A claw of a grappling hook swings on this pivot, between two ears of 3 mm stainless sheet that stand 5.4 mm apart. The ears' holes are 8 mm, and the hole in the 5 mm thick claw is 8.2 mm. In the worst catch the claw loads the pivot sideways with 6.9 kN. The claw must still swing freely after assembly, so the ears mustn't be drawn together, and the pivot must never come out. A stock washer, 6.4 × 11 × 1.6 mm, is available for the outside of one ear. The hook is used in salt water and put together at a bench; it takes three pivots, which makes 60,000 a year.

A shoulder rivet, cold headed from 304 wire, suits 60,000 a year and can't unscrew. Salt water can pit 304, first in the crevices under the head and washer, so the hook must be rinsed in fresh water and dried after use. The 7.9 mm shoulder passes through both ears and the claw, so it works in double shear: 6,900 / (2 × 49) = 70 MPa.

The shoulder is 11.4 mm long, exactly the two ears plus the gap. The washer therefore seats on its end, and forming the tail can't close the fork. A short cone on that end, 0.5 mm long, finds the claw's hole and still leaves a 7.4 mm face for the washer's 6.4 mm bore.

The 6 mm tail lies outside the fork and bears no shear. An orbital riveter forms it to 8 mm across and 2.5 mm high over the washer. On the other side a flat head, 12 mm across and 3 mm thick, bears on the ear. The rims of head and tail are rounded to 0.6 mm.

The model, in CadQuery:

```python
"""Rivet. As set. The head bears at z = 0; the shoulder bears in both ears, and the washer is set against its end."""

import cadquery as cq

SHEET = 3
SIDE_PLAY = 0.4  # of a claw between its two ears
EAR_HOLE = 8  # drilled through each fork after welding
CLAW_T = 5
HEAD_D, HEAD_H, HEAD_EDGE = 12, 3, 0.6
SHOULDER_D, TAIL_D = EAR_HOLE - 0.1, 6  # the tail lies outside the fork, and bears no shear
SHOULDER_LEAD = 0.5  # a cone that finds the claw's hole
UPSET_D, UPSET_H = 8, 2.5
WASHER_T = 1.6
FORK = CLAW_T + SIDE_PLAY
EAR_FACE = FORK / 2 + SHEET
SHOULDER_L = 2 * EAR_FACE
GRIP = SHOULDER_L + WASHER_T
end_d = UPSET_D
end_h = UPSET_H

rivet = (
    cq.Workplane("XZ")
    .polyline(
        [
            (0, HEAD_H),
            (HEAD_D / 2, HEAD_H),
            (HEAD_D / 2, 0),
            (SHOULDER_D / 2, 0),
            (SHOULDER_D / 2, -SHOULDER_L + SHOULDER_LEAD),
            (SHOULDER_D / 2 - SHOULDER_LEAD / 2, -SHOULDER_L),
            (TAIL_D / 2, -SHOULDER_L),
            (TAIL_D / 2, -GRIP),
            (end_d / 2, -GRIP),
            (end_d / 2, -GRIP - end_h),
            (0, -GRIP - end_h),
        ]
    )
    .close()
    .revolve(360, (0, 0), (0, 1))
    .faces("<Z or >Z")
    .edges("%CIRCLE")
    .fillet(HEAD_EDGE)
)

result = rivet
```
